At the elbow of a small outdoor arm, a servo has to be carried by the forearm. Design the plate that joins them.

Datum: the elbow axis and the side face of the forearm's block; x runs along the forearm, y upward when it is level. The block has M3 threads at x 46 and 57, each at y −6, 6 and 18. A raised panel on the forearm starts at x 67.

The servo's output is on the elbow axis and points inward. Its ears must bear 7 mm outside the datum, or its horn misses the upper arm. The case is 40.4 x 20, centred at x 10.1, and passes inward. The ear holes are 49.5 x 10 apart about the same centre, and M3 screws reach 5.5 past the ears. The upper arm turns 3 mm inside the datum.

The servo stalls at 3.2 N m. Ten a year.

The ears' position sets the thickness: 7 mm, flat on both sides, so nothing reaches toward the turning arm. That is also enough for 6 mm inserts under the ear screws.

A window of 41 x 20.6 lets the servo through. Round it the plate is 34 wide, and from x 36 it widens to 48 where it meets the block. It ends at x 64.5, short of the panel.

Six screws pass the torque on. About the middle of their pattern, the outer ones carry 3,200 × 13.2 / 757 = 56 N each, and the four ear screws 3,200 / (4 × 25.25) = 32 N. Both are small for M3 in plastic.

I print it flat in PETG, so that the layers lie in the plane of these loads. Corners have a 3 mm radius, and a shallow groove runs between the two rows of screws.

The part in CadQuery (millimetres):

```python
"""Elbow plate. x and y are the brief's; z points outward, and the side face of the forearm's block lies at z = 20, not 0."""

import cadquery as cq

FIT = 0.3  # play a side round a part in a printed pocket
SERVO_L = 40.4
SERVO_W = 20
SERVO_MID = -10.1
EAR_PITCH = (49.5, 10)
PLATE_T = 7  # plates that carry a servo by its ears
FOREARM_Z = (-6, 20)
FOREARM_BOX = 62.5
PLATE_SCREWS_X, PLATE_SCREWS_Y, PLATE_GROOVE = (46, 57), (-6, 6, 18), (34, 3, 1)  # the groove: length, width, depth
INSERT_HOLE = 4
CLEARANCE = 3.4

near = FOREARM_Z[1]
outline = [(-20, -17), (36, -17), (44, -21), (FOREARM_BOX + 2, -21), (FOREARM_BOX + 2, 27), (50, 27), (38, 17), (-20, 17)]
plate = (
    cq.Workplane("XY", origin=(0, 0, near))
    .polyline(outline)
    .close()
    .extrude(PLATE_T)
    .edges("|Z")
    .fillet(3)
)

# the servo's window and the inserts for its ears
plate = (
    plate.faces(">Z")
    .workplane(origin=(-SERVO_MID, 0, 0))
    .rect(SERVO_L + 2 * FIT, SERVO_W + 2 * FIT)
    .cutThruAll()
    .rarray(*EAR_PITCH, 2, 2)
    .hole(INSERT_HOLE)
)

# between the rows of screws
plate = (
    plate.faces(">Z")
    .workplane(origin=(sum(PLATE_SCREWS_X) / 2, PLATE_SCREWS_Y[1], 0))
    .slot2D(*PLATE_GROOVE[:2], angle=90)
    .cutBlind(-PLATE_GROOVE[2])
)

plate = (
    plate.faces(">Z")
    .workplane(origin=(0, 0, 0))
    .pushPoints([(x, y) for x in PLATE_SCREWS_X for y in PLATE_SCREWS_Y])
    .hole(CLEARANCE)
)

result = plate
```
